Needed: 200 a year of the cover that closes the back of a robot hand over its electronics. Coordinates run from the centre of the wrist face, x to the thumb, y to the back, z up, in mm.

- It meets the palm at y = 8 and continues the hand's given outer surface, about 34 behind the centre at most.
- Its upper edge follows x/z −60/91, −42/93, −24/104, −3/118, 22/117, 60/111.
- M3 screws arrive from the palm side at x/z −24/98.5, −2/113, 22/111.5, 42/108.5, 39.5/71, 38.5/32.5, −41.5/86.5, −41.5/54, −36.5/25. The first three palm holes have 8 mm sockets, 3, 2 and 3 deep, for locating.
- Two palm lugs, 9 wide and 8 high, reach to y = 18.5 at x = ±20; the cover must slide off backward over them.
- USB and 3.5 mm plugs enter from −x at y = 20.6, z = 45.5 and 35.
- An M8 barrel power socket must be reachable from behind.
- Indoor handling, frequent removal.

The cover carries little load but comes off often, so the screws run into brass inserts rather than into plastic. I print it in ABS by filament, standing on its wrist face, with a wall 2.2 mm thick measured level. Square to the skin that leaves about 1.6 mm where the thumb side leans out above the wrist; the floor is 2 mm.

Each insert sits in a boss 8 mm wide and 4.5 mm high that flares at 35° into the nearest wall, so no boss stands free. The bosses at the first three screws run on as 7.4 mm spigots, 3, 2 and 3 mm long. They enter the palm's 8 mm sockets with 0.3 mm of play a side and locate the cover before any screw bites.

The floor has two slots with 0.4 mm of play round the palm's lugs, open toward the palm, so the cover slides straight back. One 22.5 × 10.5 mm opening takes both plugs. The power socket clamps on a flat 3 mm panel inside a 16 mm pad.

The model, in build123d:

```python
"""Back cover. Here z starts 77 mm below the wrist face: take 77 off for the brief's heights."""

import math
from functools import cache
from build123d import *

SEAM_Z = 77
WRIST_N = 4.2
WRIST_SCREWS = [(x, y) for x in (-20, 20) for y in (-14, 14)]
HEEL_W, HEEL_H = 9, 8  # the palm's two heels, which reach under the cover to take the rear wrist screws
HAND = [
    (59, 0, -33.5, 33, 0, 0, WRIST_N, *[-22] * 6, WRIST_N, *[21] * 3),
    (72, 0, -34, 33, 0, 0, WRIST_N, *[-22.5] * 6, WRIST_N, *[21.5] * 3),
    (79, 0, -34, 34.5, 0, 0, WRIST_N, *[-22.5] * 6, WRIST_N, *[23] * 3),
    (87, 0, -36, 42, 0, -2, 3.7, -23, -23.5, -23, -23, -23, -16, 3.9, 27, 27, 21),
    (98, 0, -42.5, 50.5, -2, -4, 3.4, -27, -26.5, -23, -23.5, -21.5, -7, 3.8, 32, 33, 23),
    (112, 0, -46, 51.5, -2, -2, 3.3, -27, -26.5, -21, -19.5, -21, -8, 3.8, 33, 34, 26),
    (130, 0, -48, 50, -1, 1, 3.2, -24.5, -24.5, -19.5, -16.5, -17.5, -6, 3.7, 32, 33, 27),
    (150, 0.1, -48.5, 44.5, 0, 6, 3.2, -22, -23, -18.5, -15, -16, -5, 3.6, 30, 32, 30),
    (170, 0.55, -48, 45.5, 0, 6, 3.2, -21, -23, -19, -16, -16, -10, 3.8, 26, 26, 26),
    (186, 1, -47, 46.5, -1, 6, 3.4, -19, -21, -16, -14, -12, -8, 4.4, 21, 18.5, 21.5),
    (195, 1, -46, 47, -3, 6, 3.6, -13, -12.5, -8.5, -6, -4.5, -2, 4.4, 13, 13.5, 17.5),
    (203, 1, -45.5, 47, -3.5, 7, 3.6, -6, -4.5, -2, 0.5, 2.5, 4, 4, 3, 9.5, 14),
    (210, 1, -45.5, 47, -2.5, 8, 3.6, -4, -2.5, 0, 2.5, 4.5, 6.5, 3.8, 0, 7.5, 12),
    (232, 0, -45.5, 47, -2.5, 8, 3.6, -4, -2.5, 0, 2.5, 4.5, 6.5, 3.8, 0, 7.5, 12),
]
ARCH = [-21, -16, -5.5, 0, -1.5, -5]  # fall of the knuckle line, from the little finger's edge to the index finger's
PARTING_Y, COVER_MIDDLE, COVER_WALL, COVER_GAP = 8, 135, 2.2, 0.2
COVER_TOP = [(-60, 168), (-42, 170), (-24, 181), (-3, 195), (22, 194), (60, 188)]
COVER_SCREWS = [(-24, 175.5, 20, 3), (-2, 190, 12, 2), (22, 188.5, 12, 3), (42, 185.5, 8, 0), (39.5, 148, 8, 0),
                (38.5, 109.5, 20, 0), (-41.5, 163.5, 12, 0), (-41.5, 131, 20, 0), (-36.5, 102, 20, 0)]
INSERT_L = {3: 4, 2: 3}  # heat-set inserts, by thread
BOSS_D, BOSS_H, BOSS_FLARE, SPIGOT_D = 8, 4.5, 35, 7.4
FIT = 0.2
EDGE_BREAK = 0.4
BOARD = Location(Plane((0, 17, 125), x_dir=(-1, 0, 0), z_dir=(0, 1, 0)))
BOARD_T = 1.6
USB_AT = (35, -2.5)
SENSOR_AT = (35, -13)
INLET_AT, INLET_PANEL, INLET_THREAD, INLET_SPOT, INLET_PAD = (-13.5, 25.5, 91), 3, 8, 12, 16  # barrel socket 5.5 x 2.1, M8 x 1
FAR = 100  # past any face
UP, DOWN = (Align.CENTER, Align.CENTER, Align.MIN), (Align.CENTER, Align.CENTER, Align.MAX)


def eased(stations, values, at):
    """The value at a station, on a smooth curve through the given ones that never overshoots them."""
    k = min(max(sum(s <= at for s in stations) - 1, 0), len(values) - 2)
    rates = [(b - a) / (v - u) for a, b, u, v in zip(values, values[1:], stations, stations[1:])]
    slopes = [rates[0], *(2 * p * q / (p + q) if p * q > 0 else 0 for p, q in zip(rates, rates[1:])), rates[-1]]
    step = stations[k + 1] - stations[k]
    t = (at - stations[k]) / step
    return (1 - t) ** 2 * ((1 + 2 * t) * values[k] + t * step * slopes[k]) + t * t * ((3 - 2 * t) * values[k + 1] + (t - 1) * step * slopes[k + 1])


def even(rows, stations, count):
    """Faired rows at even steps: a loft through uneven sections bulges."""
    steps = [stations[0] + (stations[-1] - stations[0]) * k / (count - 1) for k in range(count)]
    rows = [[eased(stations, column, at) for column in zip(*rows)] for at in steps]
    return [rows[0], *([(a + 4 * b + c) / 6 for a, b, c in zip(*three)] for three in zip(rows, rows[1:], rows[2:])), rows[-1]]


def oval(fullness, count):
    """Points round a unit superellipse, from the middle of its back."""
    ways = [(-math.sin(math.tau * k / count), math.cos(math.tau * k / count)) for k in range(count)]
    sizes = [(abs(u) ** fullness + abs(v) ** fullness) ** (1 / fullness) for u, v in ways]
    return [(u / size, v / size) for (u, v), size in zip(ways, sizes)]


def ring(points):
    return Wire([Edge.make_spline([Vector(p) for p in points], periodic=True, parameters=list(range(len(points) + 1)))])


def hand_ring(row, wall):
    z, arch, x0, x1, mid0, mid1, front_n, *front, back_n, back0, back1, back2 = row
    points = []
    for fore, aft in zip(oval(front_n, 32), oval(back_n, 32)):
        u, v = fore if fore[1] < 0 else aft
        share = (u + 1) / 2
        mid = mid0 + (mid1 - mid0) * share
        if v < 0:
            depth = eased(range(6), front, 5 * share) + wall
        else:
            depth = back1 + u * (back2 - back0) / 2 + u * u * ((back0 + back2) / 2 - back1) - wall
        points.append((x0 + wall + (x1 - x0 - 2 * wall) * share, mid + (depth - mid) * abs(v), z + arch * eased(range(6), ARCH, 5 * share)))
    return ring(points)


@cache
def hand_skin(wall=0):
    """Palm and back of the hand as one solid; with a wall, the room inside them."""
    return Solid.make_loft([hand_ring(row, wall) for row in even(HAND, [row[0] for row in HAND], 30)])


def facing_palm(x, y, z):
    """A frame whose z points out of the palm."""
    return Pos(x, y, z) * Rot(X=90)


def cover_space(margin=0, front=PARTING_Y, bottom=SEAM_Z + COVER_GAP):
    """What lies behind the parting and under the cover's upper edge."""
    with BuildPart() as space:
        with BuildSketch(Plane.XZ.offset(-front)) as outline:
            Polygon((COVER_TOP[0][0], bottom), (COVER_TOP[-1][0], bottom), *[(x, z + margin) for x, z in reversed(COVER_TOP)], align=None)
            fillet(outline.vertices().sort_by(Axis.X)[2:-2], 10)
        extrude(amount=-FAR)
    return space.part


def insert_hole(thread):
    """The pilot of a heat-set insert, down from z = 0, with room under it for the screw's tip."""
    return Solid.make_cylinder((thread + 1) / 2, INSERT_L[thread] + 0.8, Plane((0, 0, 0), z_dir=(0, 0, -1)))


def heels(play=0):
    """They carry the rear wrist inserts; with play, their ways in the cover's floor, which slides off over them."""
    with BuildPart() as lugs:
        with BuildSketch(Plane.XY.offset(SEAM_Z)):
            for x, y in WRIST_SCREWS:
                if y > PARTING_Y:
                    SlotCenterPoint((x, PARTING_Y), (x, y), HEEL_W + 2 * play)
        extrude(amount=HEEL_H + play)
    return lugs.part


def port(margin, start):
    """The way of the USB and sensor plugs through the cover's side, from so far beyond the board's edge."""
    (edge, usb), (_, sensor) = USB_AT, SENSOR_AT
    with BuildPart() as way:
        with BuildSketch(Plane.YZ.offset(edge + start)):
            with Locations(((usb + sensor) / 2 + 0.5, BOARD_T + 2)):
                RectangleRounded(usb - sensor + 12 + 2 * margin, 10.5 + 2 * margin, 2.5 + margin)
        extrude(amount=20)
    return BOARD * way.part


def flared_boss():
    """A round boss that widens along x into a wall."""
    flank = Vector(0, BOSS_D / 2).rotate(Axis.Z, BOSS_FLARE)
    foot = flank + Vector(3 * BOSS_D, 0).rotate(Axis.Z, BOSS_FLARE)
    with BuildSketch() as boss:
        with BuildLine():
            Polyline(flank, foot, (foot.X, -foot.Y), (flank.X, -flank.Y))
            ThreePointArc((flank.X, -flank.Y), (-BOSS_D / 2, 0), flank)
        make_face()
    return boss.sketch


def spigot(diameter, height):
    with BuildPart() as peg:
        Cylinder(diameter / 2, height, align=UP)
        chamfer(peg.edges().sort_by(Axis.Z)[-1], EDGE_BREAK)
    return peg.part


INLET = Pos(INLET_AT) * Rot(X=-90)
COVER_INSERTS = [facing_palm(x, PARTING_Y - reach, z) for x, z, _, reach in COVER_SCREWS]

with BuildPart() as room:
    add(hand_skin(COVER_WALL))
    add(cover_space(-COVER_WALL, PARTING_Y - 1, SEAM_Z + COVER_WALL), mode=Mode.INTERSECT)
    # Bosses for the inserts, each run out into the nearest wall
    with BuildSketch(Plane.XZ.offset(-PARTING_Y - BOSS_H)):
        for x, z, *_ in COVER_SCREWS:
            with Locations(Pos(x, z) * Rot(Z=math.degrees(math.atan2(z - COVER_MIDDLE, x)))):
                add(flared_boss())
    extrude(amount=2 * BOSS_H, mode=Mode.SUBTRACT)
    with Locations(INLET * Pos(0, 0, -INLET_PANEL)):
        Cylinder(INLET_PAD / 2, 10, align=UP, mode=Mode.SUBTRACT)
    add(port(1.2, 2.5), mode=Mode.SUBTRACT)
with BuildPart() as cover:
    add(hand_skin())
    add(cover_space(), mode=Mode.INTERSECT)
    add(room.part, mode=Mode.SUBTRACT)
    for x, z, _, reach in COVER_SCREWS:
        if reach:
            with Locations(facing_palm(x, PARTING_Y, z)):
                add(spigot(SPIGOT_D, reach))
    add(heels(2 * FIT), mode=Mode.SUBTRACT)
    with Locations(COVER_INSERTS):
        add(insert_hole(3), mode=Mode.SUBTRACT)
    with Locations(INLET):
        Cylinder(INLET_SPOT / 2, 10, align=UP, mode=Mode.SUBTRACT)
        Cylinder(INLET_THREAD / 2 + FIT, INLET_PANEL, align=DOWN, mode=Mode.SUBTRACT)
    add(port(0, 0), mode=Mode.SUBTRACT)

result = cover.part
```
